- One cap works two push switches on a robot's top face: press its left half for one, its right half for the other.
- Datum: the outer face of the shell, at the middle of the window. Depths count downward.
- Shell window: 44.4 x 16.4 mm, corner radius 7.2, through a wall of 2.5 mm. The cap ends level with the shell and must not fall out.
- Below the shell a frame lies from 2.5 to 5.5 mm deep, with an opening of 47.8 x 19.8 mm.
- Switch plungers: 3.5 mm across, tops 9.4 mm deep, 10.5 mm left and right of the middle. They travel 0.5 mm and carry the cap.
- Load: a finger's push of up to 20 N.
- Quantity: 200,000 a year.

Because one cap serves two switches, it has to tilt: one plunger goes down 0.5 mm while the other stays up.

The cap is 44 x 16 mm, with 0.2 mm of play in the window. A flange of 47 x 19 mm, 1.2 mm thick, keeps it in. The flange lies 0.4 mm below the shell. When one side is pressed over its stem, the cap turns about the other stem, 21 mm away. The far end of the flange, 13 mm beyond that stem, rises 13 × 0.5 / 21 = 0.31 mm and stays clear. Pressed at its very end, 11.5 mm outside its stem, the cap first tips about that stem until the far end of the flange meets the shell, 34 mm from the stem. The plunger then goes down all the same and the other stays up, but the stem carries 20 × 45.5 / 34 = 26.8 N.

Pressed between its stem and the groove, the cap bears on both plungers. With 20 N at 5 mm from the middle, the other plunger gets 20 × 5.5 / 21 = 5.2 N. Small push switches close at about 2 N, so a hard push there works both, and the cap misses the need of one switch for each half. The pressed side bears more and closes first, so the controller must take the switch that closes first and ignore the other until both are open. Close to the groove either may still come first.

Two 3 mm stems reach down to the plungers. At their drafted tips, 2.73 mm across, 26.8 N gives 4.6 MPa, which is little for polycarbonate.

I mould it in polycarbonate, which is tough enough for a 1.6 mm top and 1.5 mm walls. The gate sits on the flange, where nobody sees it. A groove 0.5 mm wide and 0.3 mm deep across the middle shows where one key ends.

The model, in build123d:

```python
"""Key cap. The brief's datum lies at (0, -105, 95); z points up, and the robot's left is +x."""

from functools import cache
from build123d import *

DRAFT = 1
SKIN = 2.5
SIDES = (1, -1)  # left, right
HEIGHT = 95
CEILING_Z = HEIGHT - SKIN
KEY_Y = -105
KEY_L = 44
KEY_W = 16
KEY_X = 10.5
KEY_FLANGE_Z0, KEY_FLANGE_Z1 = CEILING_Z - 1.6, CEILING_Z - 0.4  # the cap rests on its switches, clear of the shell
BOARD_Z = 79
BOARD_T = 1.6


def rect(x0, x1, y0, y1, r=0):
    with BuildSketch() as s:
        with Locations(((x0 + x1) / 2, (y0 + y1) / 2)):
            RectangleRounded(abs(x1 - x0), abs(y1 - y0), r) if r else Rectangle(abs(x1 - x0), abs(y1 - y0))
    return s.sketch


def discs(d, *centres):
    with BuildSketch() as s:
        with Locations(*(centres or [(0, 0)])):
            Circle(d / 2)
    return s.sketch


def block(outline, a, b, lean=DRAFT, axis="z"):
    """An outline extruded from a to b along an axis: true to size at a, and drafted by lean toward b. Along x it is drawn in (y, z), along y in (x, z)."""
    plane = {"z": Plane.XY.offset(a), "x": Plane.YZ.offset(a), "y": Plane.XZ.offset(-a)}[axis]
    way = Vector(*[(axis == k) * (1 if b > a else -1) for k in "xyz"])
    solids = []
    for face in outline.faces():
        with BuildPart() as p:
            extrude(plane * face, abs(b - a), dir=way)
            if lean:
                draft([f for f in p.faces() if abs(f.normal_at().dot(way)) < 0.5], Plane(plane.origin, z_dir=way), lean)
        solids += p.part.solids()
    return Part(solids) if len(solids) > 1 else solids[0]


def pad(outline, a, b, lean=DRAFT, axis="z"):
    add(block(outline, a, b, lean, axis))


def pocket(outline, a, b, lean=DRAFT, axis="z"):
    add(block(outline, a, b, lean, axis), mode=Mode.SUBTRACT)


def key_outline(by=0):
    return rect(-KEY_L / 2 - by, KEY_L / 2 + by, KEY_Y - KEY_W / 2 - by, KEY_Y + KEY_W / 2 + by, KEY_W / 2 - 1 + by)


@cache
def make_key_cap():
    stems = [(s * KEY_X, KEY_Y) for s in SIDES]
    with BuildPart() as p:
        pad(key_outline(1.5), KEY_FLANGE_Z0, KEY_FLANGE_Z1, 0)  # flange
        pad(key_outline(), KEY_FLANGE_Z1, HEIGHT, 0)
        pocket(key_outline(-1.5), KEY_FLANGE_Z0, HEIGHT - 1.6, 0)
        pocket(rect(-0.25, 0.25, KEY_Y - KEY_W / 2 - 0.1, KEY_Y + KEY_W / 2 + 0.1), HEIGHT, HEIGHT - 0.3, 0)  # between the two keys
        pad(discs(3, *stems), HEIGHT - 1.6, BOARD_Z + BOARD_T + 5)  # stems
    return p.part


result = make_key_cap()
```
